- Function: pushes a throttle's gear and a lever apart, so that the plate opens slightly when power fails.
- Space: a ring between a 12.7 mm sleeve and a 21.4 mm wall, 6.2 mm high from the lever's floor to the gear's underside. The wall belongs to the lever and is open from the lever's seat round to 175°, so that the legs can pass.
- Seats at rest: the lever holds one leg at 75°, low in the space; the gear holds the other at 85°, high in it. Both seats lie between 10.5 and 12.6 mm from the axis. Angles run counter-clockwise, seen from the lever's side.
- The lever's leg must push toward smaller angles, the gear's toward larger.
- Torque: at least 0.3 N m at rest, and at most 0.45 N m after the gear has closed 7° further.
- The gear can wind it by up to 60° during assembly.
- Life 5 million strokes; greased; -40 to 120 °C.
- 100,000 a year.

Torque must be high at rest yet rise little over 7°, so the spring is fitted well wound. It is made from 1.5 mm spring steel wire and has, as fitted, a 15.7 mm mean diameter and 2.9 active turns. The rate is 206,000 x 1.5⁴ / (64 x 15.7 x 2.9) = about 360 N mm/rad.

Free, the legs stand 66° apart. Winding them 56° to the 10° of their seats gives 0.35 N m, and another 7° gives 0.40 N m. Bending stress is then about 1,290 MPa, so the wire is stress relieved after coiling and its life still needs a test.

Load winds the coil tighter. Fitted, it has 0.75 mm to the sleeve; it is coiled to a 16.6 mm mean diameter, and free, at 18.1 mm outside, it still clears the outer wall. At 1.56 mm pitch it stands 6.0 mm high in 6.2 mm. Both legs turn outward and end at 12.6 mm radius, where the room for the seats ends.

CAD program (FreeCAD, mm):

```python
"""Default spring, drawn as fitted, at rest.

Its axis is y, which runs from the lever to the gear; the lever's floor lies at y = 41.1.
Angles run from +x toward +z.
"""

import math
import FreeCAD as App
import Part
from FreeCAD import Vector

DEFAULT = dict(wire=1.5, r=7.85, pitch=1.56, y=41.9, reach=12.6, first=75, last=85 - 3 * 360)


def polar(r, angle):
    return r * math.cos(math.radians(angle)), r * math.sin(math.radians(angle))


def knee(spring):
    """The radius at which a leg's straight part begins."""
    return math.sqrt(spring["r"] * (spring["r"] + 4 * spring["wire"]))


def coil(spring):
    """Hand (1: from the first leg toward larger angles), degrees of the coil, and degrees that each leg's bend takes up."""
    lead_in = math.degrees(math.asin(2 * spring["wire"] / (spring["r"] + 2 * spring["wire"])))
    turn = spring["last"] - spring["first"]
    return math.copysign(1, turn), abs(turn) - 2 * lead_in, lead_in


def at(radius, angle, y):
    x, z = polar(radius, angle)
    return Vector(x, y, z)


def leg_tip(spring, leg):
    y = spring["y"] + (leg == "last") * spring["pitch"] * coil(spring)[1] / 360
    return at(spring["reach"], spring[leg], y)


spring = DEFAULT

wire, r = spring["wire"], spring["r"]
hand, turn, lead_in = coil(spring)
first, last = leg_tip(spring, "first"), leg_tip(spring, "last")


def leg(tip, angle, bend_angle):
    """Straight part and bend of a leg, from its tip to the coil."""
    bend_start = at(knee(spring), angle, tip.y)
    bend_end = at(r, bend_angle, tip.y)
    bend_radius = 2 * wire
    centre = at(r + bend_radius, bend_angle, tip.y)
    to_middle = (bend_start - centre) + (bend_end - centre)
    bend_middle = centre + to_middle * (bend_radius / to_middle.Length)
    return [
        Part.makeLine(tip, bend_start),
        Part.Arc(bend_start, bend_middle, bend_end).toShape(),
    ]


loops = math.ceil(turn / 60)


def on_coil(k):
    return at(
        r,
        spring["first"] + hand * (lead_in + turn * k / loops),
        first.y + (last.y - first.y) * k / loops,
    )


start = leg(first, spring["first"], spring["first"] + hand * lead_in)
end = leg(last, spring["last"], spring["last"] - hand * lead_in)
arcs = [
    Part.Arc(on_coil(k), on_coil(k + 0.5), on_coil(k + 1)).toShape()
    for k in range(loops)
]
path = Part.Wire(start + arcs + end[::-1])

profile = Part.Wire(Part.Circle(first, Vector(first.x, 0, first.z), wire / 2).toShape())
result = path.makePipeShell([profile], True, False)
Part.show(result)
```
